A control box of about 2 kg hangs on the flat side of a cast machine body, and this piece holds its rear edge 2 mm off the casting, level with a similar support at the front. All fixing points lie on one vertical line: an M5 thread in the body for the piece itself, then two M5 screws, 22 and 227 mm lower, that pass through box and piece into the body. The box reaches from 9 to 258 mm below the first thread. Behind it, 55 mm below that thread and 4 mm to the rear, stands a screw head 5.7 mm across and 1.7 mm high. The lip of a rubber cable grommet, 25 mm across, fills the same gap 42 mm below that thread and 20 mm to the front. The body's flat face ends 9.4 mm behind the line. Indoors, with oil mist; 400 are needed a year.

The gap is 2 mm, so 2 mm sheet gives it directly. A flat strip of DC01, laser-cut and powder coated white, needs no bend and no tool.

It is 14 mm wide, which carries a 9.5 mm screw head, stays on the flat of the casting and leaves 0.5 mm to the grommet's lip. It is 276 mm long and starts 8 mm above the first thread, so its own screw sits above the box and can be fitted before the box is hung. Three 5.5 mm holes take the M5 screws.

An 8 mm round cut-out, open at the strap's edge, clears the 5.7 mm screw head behind the box. The head is lower than the sheet is thick, so it touches neither strap nor casting. The box's 20 N is carried by the clamped joint, so strength decides nothing here.

The model, in CadQuery:

```python
"""Rear strap. x points out from the body, y to the rear, z up; the body's first thread opens at (54, 32, -32)."""

import cadquery as cq

CLEAR = {3: 3.4, 4: 4.5, 5: 5.5, 6: 6.6, 8: 9, 10: 11}  # ISO 273 medium
SHEET = 2

BODY_X = 54
STRAP_Y, STRAP_W, STRAP_TOP, STRAP_ENDS = 32, 14, -24, (-345, -300)
BOX_SCREWS = [(-STRAP_Y, -54), (STRAP_Y, -54), (STRAP_Y, -259)]
STRAP_SCREWS = [(-STRAP_Y, STRAP_TOP - 8), (-STRAP_Y, STRAP_ENDS[0] + 9), (STRAP_Y, STRAP_TOP - 8)]
LID_POSTS = [(7, -52), (36, -87)]

y = STRAP_Y
end = STRAP_ENDS[1]

strap = (
    cq.Workplane("YZ", origin=(BODY_X, 0, 0))
    .moveTo(y, (end + STRAP_TOP) / 2)
    .rect(STRAP_W, STRAP_TOP - end)
    .extrude(SHEET)
    .edges("|X")
    .fillet(3)
    .pushPoints([p for p in BOX_SCREWS + STRAP_SCREWS if p[0] == y])
    .circle(CLEAR[5] / 2)
    .cutBlind(SHEET)
    .pushPoints([p for p in LID_POSTS if abs(p[0] - y) < STRAP_W / 2])  # room for screw heads
    .circle(8 / 2)
    .cutBlind(SHEET)
)

result = strap
```
